A welded stainless cabinet carries a packaging machine. This rail runs lengthwise between two corner posts, and holds a removable panel.

Positions are from the rail's middle and centre line.
- Posts: 40 mm square, inner faces at ±533 mm.
- Panel: 7 kg, held by M6 screws at -500, 0 and 500 mm, 8 mm below the centre line.
- While unscrewed, the panel hangs on two hooks at ±300 mm. They are 3 mm thick and 12 mm high, have their throat 7.6 mm below the centre line once the panel is screwed on, and leave a 4 mm gap for the metal they grip.
- Worst load: two cross rails press down with 1.15 kN each, at 140 and 370 mm to one side.
- Dry hall, wiped down.
- 150 a year; one pattern for every position.

Bending decides the section. With the ends taken as pinned, the far post carries 0.6 kN, which gives 0.6 x 673 mm = 404 N m under the nearer load. A 40 x 40 x 3 mm tube has about 4.75 cm³, so the stress is 85 MPa, well below the yield of 304. The tube also matches the posts' faces and welds to them without a filler alloy change.

The 3 mm wall fits the hooks' 4 mm gap. It is too thin for a good M6 thread, so three 9 mm holes take rivet nuts. Two 16 mm holes let the hooks in when the panel is lifted a few millimetres. All five holes lie in the side wall near mid-height, where bending asks least.

The rail is sawn to 1,066 mm and drilled from one side only. The same piece serves all five places, including one where the holes stay empty.

CAD program (build123d, mm):

```python
"""Long rail."""

import math
from build123d import *

CAB_L = 1150
WALL_T = 2
TUBE = 40
TUBE_WALL = 3
TUBE_R = 5
FRAME_L = CAB_L - 2 * WALL_T
PANEL_SCREW_XS = (-500, 0, 500)
PANEL_SCREW_DROP = 8
HOOK_X = 300
HOOK_HOLE = 16
RIVET_NUT_D = 9
PX = (1, 0, 0)
PY = (0, 1, 0)
NY = (0, -1, 0)


def both(values):
    return sorted(s * v for v in values for s in (-1, 1))


def facing(point, way, x=None):
    """A place at point whose Z looks along way."""
    return Plane(origin=point, z_dir=way, x_dir=x or (PY if abs(way[0]) > 0.9 else PX)).location


def outline(corners):
    """A face through corners (x, y); a third number rounds that corner, or chamfers it if negative."""
    spots, runs = [Vector(c[0], c[1]) for c in corners], []
    for k, (p, c) in enumerate(zip(spots, corners)):
        u, v, size = (spots[k - 1] - p).normalized(), (spots[(k + 1) % len(spots)] - p).normalized(), c[2] if len(c) > 2 else 0
        half = math.radians(u.get_angle(v)) / 2
        back = size / math.tan(half) if size > 0 else -size
        runs.append((p + u * back, p + (u + v).normalized() * (size / math.sin(half) - size), p + v * back, size))
    edges = []
    for (a, middle, b, size), following in zip(runs, runs[1:] + runs[:1]):
        if size:
            edges.append(Edge.make_three_point_arc(a, middle, b) if size > 0 else Edge.make_line(a, b))
        if (following[0] - b).length > 1e-6:
            edges.append(Edge.make_line(b, following[0]))
    face = Face(Wire(edges))
    return face if face.normal_at().Z > 0 else -face


def along_x(section, start, end, mode=Mode.ADD):
    """Extrudes a (y, z) section from x = start to x = end."""
    extrude(section.moved(Plane.YZ.offset(start).location), end - start, dir=PX, mode=mode)


def turned(corners, mode=Mode.ADD):
    """Revolves the profile (r, z) about Z, at each of the current places."""
    add(Solid.revolve(outline(corners).moved(Plane.XZ.location), 360, Axis.Z), mode=mode)


def hole(d, depth, lead=0):
    mouth = [(d / 2 + lead, 0), (d / 2, -lead)] if lead else [(d / 2, 0)]
    turned([(0, 0), *mouth, (d / 2, -depth), (0, -depth)], Mode.SUBTRACT)


def rectangle(x0, x1, y0, y1, corner=0):
    return outline([(x0, y0, corner), (x1, y0, corner), (x1, y1, corner), (x0, y1, corner)])


def tube(length, w=TUBE, h=TUBE, wall=TUBE_WALL, r=TUBE_R):
    """A length of hollow section along X, about its middle."""
    along_x(rectangle(-w / 2, w / 2, -h / 2, h / 2, r), -length / 2, length / 2)
    along_x(rectangle(wall - w / 2, w / 2 - wall, wall - h / 2, h / 2 - wall, r - wall), -length / 2, length / 2, Mode.SUBTRACT)


with BuildPart() as rail:
    tube(FRAME_L - 2 * TUBE)
    with Locations(*[facing((x, -TUBE / 2, -PANEL_SCREW_DROP), NY) for x in PANEL_SCREW_XS]):
        hole(RIVET_NUT_D, TUBE_WALL)
    with Locations(*[facing((x, -TUBE / 2, 0), NY) for x in both([HOOK_X])]):
        hole(HOOK_HOLE, TUBE_WALL)

result = rail.part
```
